This housing bends in a robot's forearm fork and carries the drive of the tool flange. The datum is its centre, where the bend axis (y) crosses the flange's axis (x). The fork's arms stand at y ±33.5 and its root at x -65. On each side it turns on a bearing of 52 x 7 mm. On the right a cup-shaped gear drives it with up to 9 N m: the cup's end lies at y -19.5, with six M3 screws on a 12.5 mm circle, two 2 mm dowels on a 14 mm circle and a 7 mm centring bore. In front, the flange's drive seats at x 47 on a 44 mm spigot with eight M3 screws on a 55 mm circle. Its motor, 28 mm across, enters with it from the front and reaches back to x -50, under a cover on three M3 screws. Motor leads arrive through the left bearing. A 4 mm pin through the fork's left arm, at x 31, sets the zero of the bend, and a gauge on two flats of the neck, 58 mm apart, sets that of the flange. An M4 screw at the back earths the housing. A 2 kg load hangs up to 164 mm ahead of the centre. One per arm, 1,000 a year.

Gear, motor and leads cross at the middle of this piece, so I lay it out round the motor. A bore of 31 mm runs right through along x and passes the 28 mm motor from the front. The gear's cup ends at y -19.5, which leaves 4 mm of metal between it and that bore.

The body is the front half of a barrel about 78 mm across, with a neck to the front. It is 63 mm wide, 2 mm clear of the fork on each side, and bosses on the sides hold the two bearings. Behind the centre only these bosses and a block round the motor's bore go on. They are cut flat at x -30, and the motor's tail stands out there under a cover. On the left, a cored way leads the wires from the bearing's middle to the back.

It is sand cast in A356 round one core and machined from four sides. The spigot's bore is 44 mm, with the eight threads round it in the neck's face.

The model, in CadQuery:

```python
"""Wrist housing."""

import math
import cadquery as cq

LEFT, RIGHT = 1, -1
DRAFT = 1.5
STOCK = 1.5
RING_FIT = 0.015  # a thin bearing is pressed into M7; its journal slides in and is bonded, so that no press force passes the balls
LEAD_IN = 0.5
PITCH = {2: 0.4, 2.5: 0.45, 3: 0.5, 4: 0.7, 5: 0.8, 6: 1}
POINT, RUN_OUT = 140, 2  # drill point; pitches drilled beyond a blind thread
GAUGE_PIN = 4  # J5, the bend, is zeroed with a pin through the fork's left arm into this housing; J6, the flange, with a gauge from the flange's pin to the neck's flats


def front(x, y=0, z=0):
    return cq.Location(cq.Plane((x, y, z), (0, 1, 0), (1, 0, 0)))


def back(x, y=0, z=0):
    return cq.Location(cq.Plane((x, y, z), (0, 1, 0), (-1, 0, 0)))


def side(hand, y, x=0, z=0):
    return cq.Location(cq.Plane((x, hand * y, z), (1, 0, 0), (0, hand, 0)))


def turn(angle):
    return cq.Location((0, 0, 0), (0, 0, 1), angle)


def ring(at, pcd, count, start=0):
    return [at * turn(start + 360 * k / count) * cq.Location((pcd / 2, 0, 0)) for k in range(count)]


def spun(points):
    return cq.Workplane("XZ").polyline(points).close().revolve(360, (0, 0, 0), (0, 1, 0))


def hole(d, depth, kind, blind=False):
    """A hole from its mouth down: kind is tap or ream."""
    drill = round(d - 0.2, 1) if kind == "ream" else d - PITCH[d]
    r, core = (d / 2, drill / 2)
    if not blind:
        return spun([(0, 0), (r, 0), (r, -depth), (0, -depth)])
    drilled = depth + (RUN_OUT * PITCH[d] if kind == "tap" else 1)
    tip = drilled + core / math.tan(math.radians(POINT / 2))
    return spun([(0, 0), (r, 0), (r, -depth), (core, -depth), (core, -drilled), (0, -tip)])


def seat(d, height, fit=False):
    """A round recess from its floor up; a fit has a lead-in, and is bored to H7, or to M7 for a bearing."""
    r, h = d / 2, height
    rim = [(r, h - LEAD_IN), (r + LEAD_IN, h)] if fit else [(r, h)]
    return spun([(0, 0), (r, 0), *rim, (0, h)])


def pocket(length, width, height, radius=0):
    """A rectangular cut from its floor up; without a corner radius it faces all that lies in it."""
    cut = cq.Workplane("XY").rect(length, width).extrude(height)
    return cut.edges("|Z").fillet(radius) if radius else cut


def machine(body, cutter, places):
    """Cuts a feature from the body at each of its places."""
    for at in places:
        body = body.cut(cq.Workplane(obj=cutter.val().moved(at)))
    return body


def block(x0, x1, y0, y1, z0, z1):
    return cq.Workplane("XY", origin=(x0, y0, z0)).box(x1 - x0, y1 - y0, z1 - z0, centered=False)


def wedge(x0, x1, z0, z1, half=100):
    """A rectangle in x and z, drawn to both sides of the parting y = 0 with draft."""
    return (
        cq.Workplane("XZ")
        .polyline([(x0, z0), (x1, z0), (x1, z1), (x0, z1)])
        .close()
        .extrude(half, taper=DRAFT)
        .mirror("XZ", union=True)
    )


def slope(length):
    return length * math.tan(math.radians(DRAFT))


def barrel(r, half):
    """A round body along y with radius r at its ends, drafted to both sides."""
    return (
        cq.Workplane("XY")
        .polyline([(r, half), (0, half), (0, -half), (r, -half), (r + slope(half), 0)])
        .close()
        .revolve(360, (0, 0, 0), (0, 1, 0))
    )


# Strain wave component set: the circular spline stands on z = 0, and the cup hangs below.
CUP_WIDTH, CUP_LOW = 5, -17.2
CUP_BORE, CUP_BOSS_PCD, CUP_BOSS_SCREW = 7, 12.5, 3
CUP_DOWEL_PCD = 14
CUP_DOWEL, CUP_DOWEL_DEPTH = 2, 3.7
THIN = (40, 52, 7)
PIVOT_T = 2.7
GAUGE_R = 31
WRIST_HALF = 31.5
FORK_PAD = 39
J5_GEAR_Y = FORK_PAD + PIVOT_T - CUP_WIDTH
WRIST_R = 39
WRIST_NECK = 64.5
RING_X = 47
NECK_FLAT = 29
WRIST_BOSS, WRIST_BACK, MOTOR_BORE = 60, -30, 31
WRIST_TOP_SCREW = back(1, -26, 35)
J6_TUBE_D = 44
J6_PCD = 55
CUP_FLOOR = side(RIGHT, J5_GEAR_Y + CUP_LOW) * turn(30)
WRIST_EARTH = back(WRIST_BACK, -16, 18)


def wrist_skin():
    neck = (
        cq.Workplane("YZ", origin=(10, 0, 0))
        .circle(WRIST_NECK / 2)
        .extrude(RING_X)
        .intersect(block(0, 99, -NECK_FLAT - STOCK, NECK_FLAT + STOCK, -99, 99))
    )
    return (
        barrel(WRIST_R - slope(WRIST_HALF) / 2, WRIST_HALF)
        .union(neck)
        .intersect(wedge(0, RING_X + STOCK + slope(WRIST_HALF), -99, 99))
        .union(barrel(WRIST_BOSS / 2, WRIST_HALF))
        .union(wedge(WRIST_BACK - STOCK - slope(24), -5, -24.5, 24.5, 24))
    )


def wrist_room(reach=6):
    motor = cq.Workplane("YZ", origin=(WRIST_BACK - reach, 0, 0)).circle(MOTOR_BORE / 2).extrude(60 + reach)
    gear = cq.Workplane("YZ", origin=(18, 0, 0)).circle(J6_TUBE_D / 2 - STOCK).extrude(RING_X - 18 + reach)
    opening = cq.Workplane("XZ", origin=(0, 5, 0)).circle(27 / 2).extrude(-(WRIST_HALF - 5 + reach))
    leads = block(WRIST_BACK - reach, 0, 5, 21.5, -9, 14.5)  # way for the motor's sockets and leads
    return motor.union(gear).union(opening).union(leads)


housing = wrist_skin().cut(wrist_room())

# inner ring relief and bearing seat
housing = machine(housing, seat(THIN[1] - 3, THIN[2] + 0.7), [side(hand, WRIST_HALF - THIN[2] - 0.7) for hand in (LEFT, RIGHT)])
housing = machine(housing, seat(THIN[1] - RING_FIT, THIN[2], fit=True), [side(hand, WRIST_HALF - THIN[2]) for hand in (LEFT, RIGHT)])

# cup room, pilot, threads and dowel holes
housing = machine(housing, seat(30, 6), [CUP_FLOOR])
housing = machine(housing, hole(CUP_BORE, 5, "ream"), [CUP_FLOOR])
housing = machine(housing, hole(CUP_BOSS_SCREW, 6.5, "tap"), ring(CUP_FLOOR, CUP_BOSS_PCD, 6))
housing = machine(housing, hole(CUP_DOWEL, CUP_DOWEL_DEPTH, "ream", blind=True), ring(CUP_FLOOR, CUP_DOWEL_PCD, 2, 90))

# J5 zeroing hole
housing = machine(housing, hole(GAUGE_PIN, 5, "ream", blind=True), [side(LEFT, WRIST_HALF, GAUGE_R)])

# neck flats
housing = machine(housing, pocket(14, 44, WRIST_HALF - NECK_FLAT, 4.1), [side(hand, NECK_FLAT, WRIST_R + 5) for hand in (LEFT, RIGHT)])

# top screw face
housing = machine(housing, seat(7, STOCK), [WRIST_TOP_SCREW])

# neck face, gear bore and gear threads
housing = machine(housing, seat(WRIST_NECK + 4, 4), [front(RING_X)])
housing = machine(housing, seat(J6_TUBE_D, RING_X - 16.3, fit=True), [front(16.3)])
housing = machine(housing, hole(3, 9, "tap", blind=True), ring(front(RING_X), J6_PCD, 8, 22.5))

# back face, cover threads and earth thread
housing = machine(housing, pocket(68, 56, 4), [back(WRIST_BACK)])
housing = machine(housing, hole(3, 6.5, "tap", blind=True), [back(WRIST_BACK, 19 * k, 19 * k) for k in (1, -1)])
housing = machine(housing, hole(4, 7.5, "tap", blind=True), [WRIST_EARTH])

# top cover thread
housing = machine(housing, hole(3, 6, "tap", blind=True), [WRIST_TOP_SCREW])

result = housing
```
